A robot's wrist is open on both sides, over a belt drive on one and over cables on the other, and each opening needs a lid that keeps out dust and oil mist. One design must serve both. The wrist's rim is flat and shaped like a slot: two half circles of 64 mm radius with centres 157.5 mm apart, round an opening of 54 mm radius. Ten M4 threads, 8 mm deep, follow it at 59.5 mm from the centres and the middle line: four round each end, at 30° and 90° to either side of the long axis, and one midway along each straight side. Pulleys stand 12.5 mm above the rim, and cables less. The lids come off for belt service and get knocked in use. With two on each robot, 600 are needed a year.

Knocks and a flat sealed joint call for a rigid lid, so it is a sand casting in A356, with a simple pattern that serves both sides. The outline follows the wrist's rim and is symmetrical, so the lid fits either way round.

It stands 18 mm high with a 4 mm roof, which leaves 14 mm inside and 1.5 mm over the pulleys. The rim is 12 mm wide at the joint. Between the screw holes and the wrist's opening, 3.2 mm of unbroken land is left for sealant. Each recess is cut down to a 3 mm seat, so an M4 × 8 screw has 5 mm in the thread and its head lies below the roof.

The sides have 3° of draft and a 13 mm rounded edge, which leaves no corner to catch on the outline itself. The screw recesses do leave some: they are 10 mm wide, reach 0.7 mm past the side at their seats and so break out through it with sharp edges. These edges must be broken by 0.5 mm before the lid is painted. Only the joint face and the holes are machined.

The part in FreeCAD (millimetres):

```python
"""Side cover."""

import math
import FreeCAD as App
import Part
from FreeCAD import Vector

CLEARANCE = 4.5  # M4
TAIL = -157.5

# Side cover
RADIUS = 64
HEIGHT = 18
WALL = 4
EDGE = 13
ROOM = 52
SCREW_R = 59.5
FLANGE = 3
SINK_D = 10


def polar(radius, angle):
    return radius * math.cos(math.radians(angle)), radius * math.sin(math.radians(angle))


SIDE_SPOTS = [polar(SCREW_R, a) for a in (-90, -30, 30, 90)]
SIDE_SPOTS += [(TAIL - u, v) for u, v in SIDE_SPOTS] + [(TAIL / 2, side * SCREW_R) for side in (-1, 1)]


def cheek(radius, height, edge, draft=3):
    """A long round-ended boss: drafted toward its end, where its edge is rounded."""
    a = math.radians(draft)
    # centre of the edge rounding, tangent to the drafted side and the top
    z = height - edge
    y = radius - z * math.tan(a) - edge / math.cos(a)

    def on_edge(angle):
        return Vector(0, y + edge * math.cos(angle), z + edge * math.sin(angle))

    side_end = on_edge(a)
    top_end = Vector(0, y, height)
    half = Part.Face(Part.Wire([
        Part.LineSegment(Vector(0, 0, 0), Vector(0, radius, 0)).toShape(),
        Part.LineSegment(Vector(0, radius, 0), side_end).toShape(),
        Part.Arc(side_end, on_edge((a + math.pi / 2) / 2), top_end).toShape(),
        Part.LineSegment(top_end, Vector(0, 0, height)).toShape(),
        Part.LineSegment(Vector(0, 0, height), Vector(0, 0, 0)).toShape(),
    ]))

    front = half.revolve(Vector(0, 0, 0), Vector(0, 0, -1), 180)
    back = half.translated(Vector(TAIL, 0, 0)).revolve(Vector(TAIL, 0, 0), Vector(0, 0, 1), 180)
    side = half.extrude(Vector(TAIL, 0, 0))
    other_side = side.mirror(Vector(0, 0, 0), Vector(0, 1, 0))
    return side.multiFuse([other_side, front, back]).removeSplitter()


body = cheek(RADIUS, HEIGHT, EDGE)
room = cheek(ROOM, HEIGHT - WALL, 5)
cover = body.cut(room)

# screw holes with spot faces
for u, v in SIDE_SPOTS:
    hole = Part.makeCylinder(CLEARANCE / 2, FLANGE, Vector(u, v, 0))
    sink = Part.makeCylinder(SINK_D / 2, HEIGHT, Vector(u, v, FLANGE))
    cover = cover.cut(hole.fuse(sink))

result = cover
Part.show(result)
```
